On a robot's elbow a laser fibre is held up by a springy mast. Your part joins the mast to its foot plate. The plate is steel, 10 mm thick, with a 12.1 mm hole square to it. Four M8 screw heads stand 8 mm above the plate, 10 and 22 mm from the hole's centre lines. The mast must lean 21° from the plate's normal. It begins with a steel socket 32 mm across, with a 12.1 mm bore 18 mm deep, and an M6 set screw grips whatever is in it. The fibre can pull sideways with about 50 N, 400 mm from the plate. It shakes with every move of the arm, in powder and fume. One per robot, so 200 a year.

A short bent rod can do it, if it has a thick collar for the weld. Both the hole and the socket take 12 mm, so the rod is 12 mm thick, in S355. At the plate the fibre's pull on a plain rod gives 50 × 400 = 20,000 N mm on 170 mm³, or 118 MPa. That is a third of what S355 yields at, so a single pull won't bend it.

Shaking is another matter. The pull can come from either side, so the stress swings by 236 MPa, and the toe of a fillet weld bears only about 60 MPa for two million swings. A plain rod could crack at the weld after some 30,000 full swings and let the fibre drop. So a collar 20 mm across and 8 mm high stands on the plate, and the weld runs round that. Below it the rod stays 12 mm, to fit the plate's hole. The weld's toe sees 20,000 N mm on 785 mm³, or 25 MPa, and a swing of 51 MPa. The weld has 6 mm legs, so its throat is 4.2 mm thick and offers 1,320 mm³. The swing there is 30 MPa, and a throat bears about 36.

Above the collar the rod is 12 mm again, but has no weld. The pull gives 50 × 392 = 19,600 N mm there, or 116 MPa. With a 3 mm radius in the corner the peak is about 116 × 1.35 = 157 MPa each way, and turned S355 bears about 200.

The lean is in the rod and not in the plate, so the plate's hole stays a simple square one. The rod has 24 mm straight, then a 21° bend at 24 mm radius, then 26 mm straight. The bend's radius is twice the diameter, easy on the steel. The rod is turned from 20 mm round and then bent, over a former that is cut away for the collar.

The first length passes through the plate and stands 14 mm above it. The collar and its corner take 11 mm of that, so the bend starts clear of them. The weld ends 1.7 mm short of the screw heads. The last length fills the 18 mm socket and leaves 8 mm before the bend, so the socket never rides up on the curve. Its lowest edge then hangs about 24 mm above the plate, 16 mm clear of the screw heads. The rod is welded into the plate and painted with it, all but the last 18 mm. Those are masked and then oiled, as a coat of 0.06 mm would make them 12.12 mm thick, too much for the socket.

The model, in OpenSCAD:

```openscad
// Whip stub.

$fn = 192;

WHIP_D = 12;
WHIP_FOOT = 24;
WHIP_LEAN = 21;
WHIP_BEND = 24;
WHIP_STUB = 26;
WHIP_PLATE_T = 10;
// stands on the plate and is welded round; the radius is in its upper corner
COLLAR_D = 20;
COLLAR_H = 8;
COLLAR_R = 3;

eps = 0.01;

// A place on the whip, so far beyond the stub's bend.
module whip_axis(along) {
    translate([WHIP_BEND, 0, WHIP_FOOT])
        rotate([0, WHIP_LEAN, 0])
            translate([-WHIP_BEND, 0, along])
                children();
}

// The upright foot of the whip with its collar, turned in one piece.
module foot() {
    collar_top = WHIP_PLATE_T + COLLAR_H;
    rotate_extrude()
        polygon(concat(
            [
                [0, 0],
                [WHIP_D / 2, 0],
                [WHIP_D / 2, WHIP_PLATE_T],
                [COLLAR_D / 2, WHIP_PLATE_T],
                [COLLAR_D / 2, collar_top]
            ],
            [for (a = [270:-5:180])
                [WHIP_D / 2 + COLLAR_R + COLLAR_R * cos(a),
                 collar_top + COLLAR_R + COLLAR_R * sin(a)]],
            [
                [WHIP_D / 2, WHIP_FOOT + eps],
                [0, WHIP_FOOT + eps]
            ]
        ));
}

module bend() {
    translate([WHIP_BEND, 0, WHIP_FOOT])
        rotate([90, 0, 0])
            rotate([0, 0, 180 - WHIP_LEAN])
                rotate_extrude(angle = WHIP_LEAN)
                    translate([WHIP_BEND, 0])
                        circle(d = WHIP_D);
}

union() {
    foot();
    bend();
    whip_axis(-eps)
        cylinder(d = WHIP_D, h = WHIP_STUB + eps);
}
```
